- Ten a year are needed of this cushion between a hip exoskeleton's back support and the wearer.
- It is welded to the hollow side of a polypropylene shell, 136 mm wide and 116 mm high, with corners of 46 mm radius.
- The shell is flat at both sides. Its middle 36 mm are bent about an upright axis, to a radius of 188 mm on the face that carries the cushion.
- Two screw heads stand on that face, 7.6 mm across and 2.2 mm high. They lie on the upright centreline, 24 mm below and 12 mm above the shell's middle. A key must reach them with the cushion in place.
- The wearer's back pushes with up to 250 N.
- The shell's hard edge must not be felt, and the cushion must not curl over it.
- Sweat, and wiping down between wearers.

Foam 6 mm thick spreads the push: 250 N over about 11,800 mm² is 21 kPa. It is closed-cell polypropylene foam of about 45 kg/m³, which welds to the shell as polyethylene would not, soaks up no sweat, wipes clean and takes over 40 kPa to give by a quarter. So it stands 3.8 mm above the screw heads when free and at least 2.3 mm under the push, and the wearer doesn't feel them. Two 9 mm holes leave 0.7 mm round each head and let a key through.

The outline follows the shell's, 5 mm inside it at top and bottom and 4.5 mm at the sides. Cut flat, that is 126 × 106 mm with corners of 41 mm, and it leaves no loose rim to curl over the edge.

The piece is cut flat and then curved warm over the shell's form, so it needs no mould of its own. Its middle layer bends to 185 mm, which is the shell's 188 mm face less half the foam. Its sides stay flat like the shell's, and it lies down without being forced.

The model, in FreeCAD:

```python
"""Lumbar liner.

The origin is the middle of one side edge. X runs across from there, Y toward the wearer and Z down.
"""

import math
import FreeCAD as App
import Part
from FreeCAD import Vector

FOAM_T = 6
LUMBAR_H = 116
LUMBAR_W = 136
LUMBAR_T = 4
LUMBAR_R = 190
LUMBAR_ARC = 36
LUMBAR_CORNER = 46
LUMBAR_SCREWS = (-24, 12)
LINER_INSET = 5
LINER_HOLE = 9

LUMBAR_HOLES = [(LUMBAR_W / 2, -y) for y in LUMBAR_SCREWS]
LUMBAR_LINER_HOLES = [(s - LINER_INSET, z) for s, z in LUMBAR_HOLES]
length = LUMBAR_W - 2 * LINER_INSET
radius = LUMBAR_R - (LUMBAR_T + FOAM_T) / 2
angle = math.degrees(LUMBAR_ARC / LUMBAR_R)
bend_length = math.radians(angle) * radius
wing = (length - bend_length) / 2
width = LUMBAR_H - 2 * LINER_INSET
thickness = FOAM_T
corner = LUMBAR_CORNER - LINER_INSET


def along(distance):
    """The place that far along the strip."""
    before = min(distance, wing)
    share = min(max((distance - wing) / bend_length, 0), 1)
    after = max(distance - wing - bend_length, 0)
    bend = App.Placement(Vector(0, 0, 0), App.Rotation(Vector(0, 0, 1), share * angle), Vector(0, radius, 0))
    return (App.Placement(Vector(before, 0, 0), App.Rotation())
            * bend
            * App.Placement(Vector(after, 0, 0), App.Rotation()))


def strip_edge():
    """The edge of the strip."""
    stations = (0, wing, length / 2, wing + bend_length, length)
    a, b = [[along(s).multVec(Vector(0, y, -width / 2)) for s in stations]
            for y in (-thickness / 2, thickness / 2)]
    return Part.Face(Part.Wire([
        Part.LineSegment(a[0], a[1]).toShape(),
        Part.Arc(a[1], a[2], a[3]).toShape(),
        Part.LineSegment(a[3], a[4]).toShape(),
        Part.LineSegment(a[4], b[4]).toShape(),
        Part.LineSegment(b[4], b[3]).toShape(),
        Part.Arc(b[3], b[2], b[1]).toShape(),
        Part.LineSegment(b[1], b[0]).toShape(),
        Part.LineSegment(b[0], a[0]).toShape(),
    ]))


band = strip_edge().extrude(Vector(0, 0, width))
band = band.makeFillet(corner, [e for e in band.Edges if abs(e.Length - thickness) < 0.01])

for s, z in LUMBAR_LINER_HOLES:
    place = along(s)
    start = place.multVec(Vector(0, -2 * thickness, z))
    direction = place.Rotation.multVec(Vector(0, 1, 0))
    band = band.cut(Part.makeCylinder(LINER_HOLE / 2, 3 * thickness, start, direction))

result = band
Part.show(result)
```
